A descending ram must end its stroke on an adjustable M10 x 70 bolt, after an M12 x 1 shock absorber, 70 mm long, has slowed it. Both stand upright with their axes 50 mm in front of a vertical plate, the absorber 33 mm to the right of the bolt. This part carries them on the plate. It may occupy the space from 40 to 100 mm below the level where the ram stops. A 26 mm round nose on the ram comes down in front, 80 mm from the plate and 28 mm right of the bolt. With no work in the machine the stop takes the full 450 N. Five a year.

The 450 N acts 50 mm out from the plate, a moment of 22.5 N·m, and any give would change the set depth. A solid shelf of 6061, 25 mm thick, is stiff and simple to mill.

Two M8 screws enter its back edge at mid-height. Prying about the lower edge, they share 22,500/12.5 = 1,800 N, or 900 N each. Two dowels between them, one in a slot, fix its position.

The bolt and the absorber screw straight into the shelf, with 25 and 20 mm of thread, and are locked by nuts. The shelf is 62 mm wide, which leaves 8 mm or more between those threads and its sides. It reaches 62 mm from the plate, so its front edge stays 5 mm clear of the ram's nose. The finish is anodised.

The part in CadQuery (millimetres):

```python
"""Stop bracket. The origin is on its underside, 76 mm below the level where the ram stops, 18 mm right of the bolt's axis and 50 mm in front of the plate; z is up."""

import math
import cadquery as cq

WIDTH = 330
FACE_Y = WIDTH
RISER_T = 12
RUNNER_H = 28
CARRIAGE_T = 20
CARRIAGE_Y = FACE_Y - RISER_T - RUNNER_H - CARRIAGE_T / 2
CORNER_R = 2
BRACKET_T = 25
STOP_BRACKET_W = 62
STOP_BRACKET_LEDGE = 12
STOP_BRACKET_X, STOP_BRACKET_SCREWS, STOP_BRACKET_DOWELS = 330, (-20, 20), (-7, 7)
STOP_X = 312
ABSORBER_X = 345
DOWEL_L = 20
DOWEL_SLIP = 6.03
DOWEL_SLOT = 6.05
DOWEL_FLOAT = 1
PITCH = {3: 0.5, 4: 0.7, 5: 0.8, 6: 1, 8: 1.25, 10: 1.5, 12: 1.75}


def pilot(kind, d, depth):
    """Diameter and full depth of the drilled hole under a thread, a reamed seat or a slot."""
    if kind == "tapped":
        return round(d - PITCH[d] + 0.001, 1), depth + 3 * PITCH[d]
    return round(d) - 0.2, depth + 1.5


STOP_BRACKET_BACK = FACE_Y - CARRIAGE_Y
SCREW_D, SCREW_DEPTH = 8, 17
DOWEL_DEPTH = DOWEL_L / 2 + 1


def shelf(width, nose, back, thickness):
    """A shelf whose edge at y = back lies on the upright plate."""
    return (
        cq.Workplane("XY")
        .center(0, (back - nose) / 2)
        .rect(width, nose + back)
        .extrude(thickness)
        .edges("|Z")
        .fillet(CORNER_R)
    )


def back_plane(x=0):
    return cq.Workplane("XZ", origin=(x, STOP_BRACKET_BACK, BRACKET_T / 2))


def drilled(x, d, depth):
    tip = d / 2 / math.tan(math.radians(59))
    return (
        cq.Workplane("XY", origin=(x, STOP_BRACKET_BACK, BRACKET_T / 2))
        .polyline([(0, 0), (d / 2, 0), (d / 2, -depth), (0, -depth - tip)])
        .close()
        .revolve(360, (0, 0, 0), (0, 1, 0))
    )


bracket = shelf(STOP_BRACKET_W, STOP_BRACKET_LEDGE, STOP_BRACKET_BACK, BRACKET_T)

for x, d in ((STOP_X - STOP_BRACKET_X, 10), (ABSORBER_X - STOP_BRACKET_X, 12)):
    bracket = bracket.cut(cq.Workplane("XY").center(x, 0).circle(d / 2).extrude(BRACKET_T))

for x in STOP_BRACKET_SCREWS:
    bracket = bracket.cut(back_plane(x).circle(SCREW_D / 2).extrude(SCREW_DEPTH))
    bracket = bracket.cut(drilled(x, *pilot("tapped", SCREW_D, SCREW_DEPTH)))

round_x, slot_x = STOP_BRACKET_DOWELS
bracket = bracket.cut(back_plane(round_x).circle(DOWEL_SLIP / 2).extrude(DOWEL_DEPTH))
bracket = bracket.cut(drilled(round_x, *pilot("reamed", DOWEL_SLIP, DOWEL_DEPTH)))
bracket = bracket.cut(back_plane(slot_x).slot2D(2 * DOWEL_FLOAT + DOWEL_SLOT, DOWEL_SLOT).extrude(DOWEL_DEPTH))
bracket = bracket.cut(drilled(slot_x, *pilot("slot", DOWEL_SLOT, DOWEL_DEPTH)))

result = bracket
```
